The right front post of a truck's overhead guard must be removable from a sheet-steel deck; one foot per truck, 100 a year. The post is a tube of 90 × 60 mm with 5 mm walls, its long side fore and aft, and leans 9 degrees rearward from square to the deck. Under the deck, four M12 × 40 screws come up through 26 mm of steel. They stand in two fore-and-aft rows, 20 mm inboard and 52 mm outboard of the tube's centre, with one screw 19 mm ahead of it and one 32 mm behind it in each row. In the drop test of ISO 6055 the foot may bend, but must not let go.

The inboard pair of screws lies under the hollow of the tube, where no nut or head could be reached. So the foot carries the threads, and all four screws are turned from below.

After 26 mm of deck and reinforcement, 14 mm of each screw is left. A foot of 15 mm uses all of it, and no screw end stands out on top. That is more than one diameter of thread, which suits S235.

The plate measures 107 × 108 mm. The leaning tube covers 91 mm of its length, which leaves 8.4 mm at the front and 7.4 mm at the rear for the weld. It has 8 mm on the inboard side and 40 mm outboard, where the second pair of screws sits. A plate 97 mm long would leave only 2.4 mm at the front and 3.4 mm at the rear. That is too little for a plain fillet: on 2.4 mm its throat is 1.7 mm, a third of the tube's wall, and it could tear before the foot bends. The longer plate takes a fillet of 8 mm at the front and 7 mm on the other three sides. Its throat is about 5 mm all round, as thick as the wall, and the tube needs no bevel. The plate stands 6 mm out over the deck's front edge, and almost 4 mm clear of the console behind it. The outline has 6 mm corners.

The foot is laser-cut, drilled, tapped and tumbled, then welded to the post. The drop test has still to prove it.

The model, in CadQuery:

```python
"""Far foot, for the right front post. x runs rearward, y outboard and z up from the deck; the tube's centre meets the top face at x = 53, y = 504."""

import cadquery as cq

FAR_POST_Y = 504
FOOT_T = 15
FAR_FOOT_BOLTS = [(x, y) for x in (34, 85) for y in (484, 556)]


def make_far_foot():
    x0, x1, y0, y1 = -1, 106, FAR_POST_Y - 38, FAR_POST_Y + 70  # room for a fillet as thick as the tube's wall on every side
    return (
        cq.Workplane("XY")
        .box(x1 - x0, y1 - y0, FOOT_T, centered=False)
        .translate((x0, y0, 0))
        .edges("|Z")
        .fillet(6)
        .cut(cq.Workplane("XY").pushPoints(FAR_FOOT_BOLTS).circle(12 / 2).extrude(FOOT_T))
    )


result = make_far_foot()
```
